Twelve thin copper cylinders form the fixed electrode of a vacuum capacitor. This part holds them upright, round and on one axis, and passes 182 A of RF current to the end wall.

- End wall: a 106 mm recess, 1 mm deep, whose floor is z = 0.
- Cylinders: outside diameters from 72.4 to 103.2 mm in steps of 2.8 mm, wall 0.3 mm.
- Twelve moving cylinders, 71 to 101.8 mm outside, come down between them. At their lowest the smallest stops at z = 3.2, and each larger one stops 1.2 mm higher. Keep at least 1.5 mm from every tip.
- The gaps between cylinders are 0.4 mm, so the whole set must be centred within a few hundredths.
- Keep the middle open, 60 mm or more, for pumping.
- High vacuum, 450 °C bake. 2,000 a year.

A flat plate with twelve grooves would need narrow, deep cuts and would not follow the staggered tips. A staircase of bores does both jobs with plain turning. Each bore is 0.02 mm larger than its cylinder and 1.2 mm deep, four times the wall, so the step itself holds the thin cylinder round. Each ledge lies 2 mm below the moving tip above it. The corner of the next step, 0.71 mm outward and 0.8 mm down, is only about 1.1 mm from that tip, so the part as drawn misses the 1.5 mm asked. A fixed cylinder at the same voltage as the step stands between them, 0.4 mm from the moving one, and screens the corner, but the distance is still too short. The whole staircase must sit 0.6 mm lower, with 0.6 mm of copper under the first ledge and 15 mm at the rim: the corner is then 1.4 mm down and 1.57 mm away. The fixed cylinders must be 0.6 mm taller, to overlap the moving ones as before.

All twelve bores are cut in one chucking and held to JS7, which puts them on one axis. The outside, 105.98 mm, fits the wall's recess with 0.02 mm of play. The part is 15.6 mm high at the rim, and its 66 mm bore leaves the pumping path open.

Oxygen-free copper carries the current, brazes to the cylinders and gives off little gas in vacuum. Thick tube is the starting stock.

The part in build123d (millimetres):

```python
"""Fixed support."""

from build123d import *

EDGE = 0.3  # broken edges and lead-ins
CENTRING_PLAY = 0.02  # mean, on the diameter: each cylinder in its bore, and the outside in the wall's recess
COLLAR_R = 1
PAIRS = 12
FIRST_D = 71
WALL = 0.3
GAP = 0.4
STEP_D = 4 * (WALL + GAP)
MOVING_DS = [FIRST_D + k * STEP_D for k in range(PAIRS)]
FIXED_DS = [d + STEP_D / 2 for d in MOVING_DS]
STEP = 4 * WALL  # each cylinder is centred and held round by a turned step
SUPPORT_D, SUPPORT_BORE, SUPPORT_H = 106, 66, (PAIRS + 1) * STEP


def boss(d, z0, z1, mode=Mode.ADD):
    with Locations((0, 0, (z0 + z1) / 2)):
        Cylinder(d / 2, abs(z1 - z0), mode=mode)


def bore(d, z0, z1):
    boss(d, z0, z1, Mode.SUBTRACT)


def rims(builder, *places):
    """The circular edges at these (diameter, z)."""
    return [e for e in builder.edges().filter_by(GeomType.CIRCLE)
            if any(abs(2 * e.radius - d) + (e.arc_center - Vector(0, 0, z)).length < 1e-3 for d, z in places)]


outside = SUPPORT_D - CENTRING_PLAY
with BuildPart() as support:
    boss(outside, 0, SUPPORT_H)
    bore(SUPPORT_BORE, 0, SUPPORT_H)
    for k, d in enumerate(FIXED_DS, 1):
        bore(d + CENTRING_PLAY, k * STEP, SUPPORT_H)
    fillet(rims(support, (outside, SUPPORT_H)), COLLAR_R)
    chamfer(rims(support, (outside, 0)), EDGE)

result = support.part
```
